- The last piece of a robot arm: grippers bolt to it, and it bolts to the last reducer.
- Tool side: ISO 9409-1-50-4-M6, that is four M6 threads on a 50 mm circle, a 6 mm pin hole on the same circle, a 31.5 mm centring bore and a 63 mm outside.
- Reducer side, the datum face: a centring recess Ø20, 3 deep; eight M4 threads on a 48 mm circle, the first at 22.5° from the pin hole; a 4 mm clocking hole at radius 24, 90° from the pin hole.
- The tool face may stand at most 12 mm off the datum, since every millimetre adds to the wrist's load.
- Zero position is set by a 5 mm key across the rim, opposite the clocking hole.
- Payload 20 kg; peak torque 73 N m about the axis, 96 N m across it.
- Grippers are changed often, in sandy air.
- 400 a year.

Two bolt circles almost coincide, 48 and 50 mm, so the holes have to share one ring. Setting the M4 screws 22.5° from the M6 threads puts them 9.6 mm apart and leaves 2.6 mm of metal between an M6 thread and a counterbore.

The disc is 9 mm thick: 4.6 under the M4 heads and 4.4 to sink them below the tool face. That also gives the M6 threads nine full turns. Sinking them just level would leave no room: an M4 head is up to 4.0 high, so a 4 mm counterbore cut 0.1 shallow would leave it proud, and the gripper would rock on it. At 4.4 deep, 0.4 is left over the head. Frequent tool changes wear threads, so it is steel, C45, turned, then drilled and blackened.

A spigot 2.5 long enters the reducer's recess and centres the flange. The 31.5 bore is 5 deep, over a 4 mm web. Friction carries the torque: 8 × 4.1 kN × 0.15 × 24 mm = 118 N m, against 73. A 4 mm hole takes the clocking pin, and a 5 mm slot in the rim takes the zero key.

CAD program (build123d, mm):

```python
"""Tool flange."""

import math
from collections import namedtuple
from build123d import *

FLANGE_X = 110  # wrist centre to the tool face


def polar(r, angle):
    return r * math.cos(math.radians(angle)), r * math.sin(math.radians(angle))


def ring(pcd, n, start=0):
    return tuple(polar(pcd / 2, start + 360 * k / n) for k in range(n))


def turned(outline):
    """A body of revolution about z from (radius, z) points; a third number rounds that corner."""
    with BuildPart() as round_body:
        revolve(Plane.XZ * rounded_outline(outline), Axis.Z)
    return round_body.part


def rounded_outline(points):
    """A face in XY from (x, y) or (x, y, corner radius) points."""
    with BuildSketch() as sketch:
        Polygon(*[p[:2] for p in points], align=None)
        for x, y, *r in points:
            if any(r):
                fillet(sketch.vertices().sort_by_distance((x, y, 0))[0], *r)
    face = sketch.sketch.face()
    return face if face.normal_at().Z > 0 else -face


Bolts = namedtuple("Bolts", "spots m length grip sunk", defaults=(0,))
Size = namedtuple("Size", "pitch clear head cbore key")
METRIC = {3: Size(0.5, 3.4, 5.5, 6.5, 2.5), 4: Size(0.7, 4.5, 7, 8, 3), 5: Size(0.8, 5.5, 8.5, 10, 4), 6: Size(1, 6.6, 10, 11, 5), 8: Size(1.25, 9, 13, 15, 6),
          10: Size(1.5, 11, 16, 18, 8), 12: Size(1.75, 13.5, 18, 20, 10), 16: Size(2, 17.5, 24, 26, 14)}
Dowel = namedtuple("Dowel", "spot d length sunk")
FIT = 0.04  # comes off each spigot and slip-fit shaft
LEAD = 0.5  # lead-in chamfer
ZERO_KEY = 5


def thread_depth(b):
    return math.ceil(b.length - b.grip + 1.5 * METRIC[b.m].pitch + 0.2)


def drill_depth(b):
    return math.ceil(thread_depth(b) + 2 * METRIC[b.m].pitch)


def tap_drill(m, pitch=None):
    return round(m - (pitch or METRIC[m].pitch) + 0.01, 1)


def sunk_in(face, spots, tool):
    with Locations(face):
        with Locations(*spots):
            add(tool, mode=Mode.SUBTRACT)


def tapped(face, b, through=0):
    """Threads under the parting face: blind, or through that thickness."""
    r, core, deep = b.m / 2, tap_drill(b.m) / 2, drill_depth(b)
    blind = [(r, -thread_depth(b)), (core, -thread_depth(b)), (core, -deep), (0, -deep - 0.36 * core)]
    sunk_in(face, b.spots, turned([(0, 0), (r, 0), *([(r, -through), (0, -through)] if through else blind)]))


def cleared(face, b, below=0):
    """Clearance holes over the parting face, with their counterbores."""
    r, wide = METRIC[b.m].clear / 2, METRIC[b.m].cbore / 2
    top = [(wide, b.grip), (wide, b.grip + b.sunk), (0, b.grip + b.sunk)] if b.sunk else [(0, b.grip)]
    sunk_in(face, b.spots, turned([(0, -below), (r, -below), (r, b.grip), *top]))


def drilled(face, spots, d, depth, point=False):
    sunk_in(face, spots, turned([(0, 0), (d / 2, 0), (d / 2, -depth), (0, -depth - 0.18 * d * point)]))


def zero_slot(floor, ends, depth):
    """A round-ended key slot between two centres, over its floor."""
    start, end = (Vector(p) for p in ends)
    with BuildSketch() as slot:
        SlotCenterPoint((start + end) / 2, end, ZERO_KEY)
    return Solid.extrude(floor * slot.sketch.face(), floor.z_dir * depth)


Wave = namedtuple("Wave", "name ratio outside flange_low flange_top body length output case_top bore case_bolts out_bolts dowel grams")
J6_UNIT = Wave("strain wave reducer, unit 20 with input shaft, 50 to 1, 33 N m", 50, 91, -18, -10, 72, 53, 72, -10, 17,
               Bolts(ring(81, 8, 22.5), 4, 12, 4, 4), Bolts(ring(48, 8, 22.5), 4, 12, 4.6, 4.4), Dowel(polar(24, 90), 4, 10, 5), 1050)  # the flange screws' heads lie 0.4 under the tool face
J6_PILOT = (20, 3)  # centres the tool flange
J6_OUT_X = 101
FLANGE_D, FLANGE_BORE, FLANGE_T = 63, (31.5, 5), FLANGE_X - J6_OUT_X  # ISO 9409-1-50-4-M6
FLANGE_ZERO_ENDS = [(0, 1 - FLANGE_D / 2), (0, -4 - FLANGE_D / 2)]
TOOL_BOLTS, TOOL_DOWEL_AT, TOOL_DOWEL = Bolts(ring(50, 4, 45), 6, 16, 8), [(25, 0)], (6, 12)


def tool_flange_outline():
    r, pilot, bore, floor = (FLANGE_D - FIT) / 2, (J6_PILOT[0] - FIT) / 2, FLANGE_BORE[0] / 2, FLANGE_T - FLANGE_BORE[1]
    return [(7, -2.5), (pilot - LEAD, -2.5), (pilot, LEAD - 2.5), (pilot, 0), (r, 0), (r, FLANGE_T - LEAD), (r - LEAD, FLANGE_T), (bore + LEAD, FLANGE_T), (bore, FLANGE_T - LEAD), (bore, floor), (7, floor)]


face = Plane.XY.offset(FLANGE_T)
with BuildPart() as flange:
    add(turned(tool_flange_outline()))
    cleared(Plane.XY, J6_UNIT.out_bolts)
    tapped(face, TOOL_BOLTS, through=FLANGE_T)
    drilled(face, TOOL_DOWEL_AT, TOOL_DOWEL[0], FLANGE_T)
    drilled(face, [J6_UNIT.dowel.spot], J6_UNIT.dowel.d, FLANGE_T)
    add(zero_slot(Plane.XY, FLANGE_ZERO_ENDS, FLANGE_T), mode=Mode.SUBTRACT)

result = flange.part
```
